This is the fixed plate of a motorised camera mount. It holds the pan bearing and pan servo above a robot's deck. Datum: plate centre, underside.

- Four posts, 6.35 mm across with M3 threads, stand below at (±35, ±43.5).
- The bearing hangs below at (0, -17.5). Its spigot, 22.94 mm across, rises to 2.75 mm and must end above the plate. It has four M3 threads on a 32.5 mm circle, at 45°.
- The servo's case, 59 × 29 mm, comes up 1.25 mm past the datum, centred on (0, 17.85). M2.5 screws hold it on a 67.5 × 15 mm pattern.
- The servo's output at (15, 17.85) drives a gear on the bearing's axis. The 38.4 mm between them must need no setting.
- That gear, 59.7 mm across, turns 4.35 mm above the datum.
- Outline: at most 100 × 120 mm.
- 100 a year, used outdoors in the dry.

The gear distance is the hard requirement, so the plate is laser cut from 5052-H32 and the holes that set it are then made in one jig. The bearing's hole is 23 mm, which leaves its spigot 0.06 mm of play. The servo's four holes are countersunk, so the screws centre themselves and bring the output to its place. The case itself has 0.4 mm of room all round in a 59.8 × 29.8 mm window and locates nothing.

Sheet of 2.5 mm lets the spigot stand 0.25 mm proud. The four bearing screws lie under the turning gear, so they are countersunk too.

A web 8.95 mm wide remains between the bearing's hole and the window. The outline is 89 × 106 mm, with 9.5 mm corners struck from the post holes.

CAD program (CadQuery, mm):

```python
"""Base plate."""

from math import sqrt
import cadquery as cq

SHEET = 2.5
M3_CLEAR = 3.4
SOCKET_CSK_D = 6.72  # ISO 10642
SERVO_SCREW_HOLE = 2.7
CROSS_CSK_D = 4.7
LEG_PITCH = (70, 87)
BASE_CORNER = 9.5
PAN_Y = -17.5
MODULE = 0.8
PAN_TEETH, PAN_PINION_TEETH = 72, 24
PAN_CENTRES = MODULE * (PAN_TEETH + PAN_PINION_TEETH) / 2
PAN_SERVO = dict(length=59, width=29, corner=3, down=38, up=9.5, boss=2.5, boss_d=16, output=14.5, holes=(67.5, 15), proud=0)  # HS-785HB
SERVO_PLAY = 0.4  # room round a case
PAN_OUTPUT_X = PAN_SERVO["length"] / 2 - PAN_SERVO["output"]
PAN_SERVO_Y = PAN_Y + sqrt(PAN_CENTRES**2 - PAN_OUTPUT_X**2)
SPIGOT_HOLE = 23
BODY_PCD = 32.5


def lug_holes(servo):
    """The four lug holes about the middle of a servo's case."""
    dx, dy = servo["holes"]
    return [(x, y) for x in (-dx / 2, dx / 2) for y in (-dy / 2, dy / 2)]


# servo window
window = (
    cq.Workplane("XY", origin=(0, PAN_SERVO_Y, 0))
    .rect(PAN_SERVO["length"] + 2 * SERVO_PLAY, PAN_SERVO["width"] + 2 * SERVO_PLAY)
    .extrude(SHEET)
    .edges("|Z")
    .fillet(PAN_SERVO["corner"])
)

plate = (
    cq.Workplane("XY")
    .rect(LEG_PITCH[0] + 2 * BASE_CORNER, LEG_PITCH[1] + 2 * BASE_CORNER)
    .extrude(SHEET)
    .edges("|Z")
    .fillet(BASE_CORNER)
    .cut(window)
    .faces(">Z")
    .workplane(origin=(0, 0, SHEET))
    .rarray(*LEG_PITCH, 2, 2)
    .hole(M3_CLEAR)
    .faces(">Z")
    .workplane(origin=(0, PAN_Y, SHEET))
    .hole(SPIGOT_HOLE)
    .faces(">Z")
    .workplane(origin=(0, PAN_Y, SHEET))
    .polarArray(BODY_PCD / 2, 45, 360, 4)
    .cskHole(M3_CLEAR, SOCKET_CSK_D, 90)
    .faces(">Z")
    .workplane(origin=(0, PAN_SERVO_Y, SHEET))
    .pushPoints(lug_holes(PAN_SERVO))
    .cskHole(SERVO_SCREW_HOLE, CROSS_CSK_D, 90)
)

result = plate
```
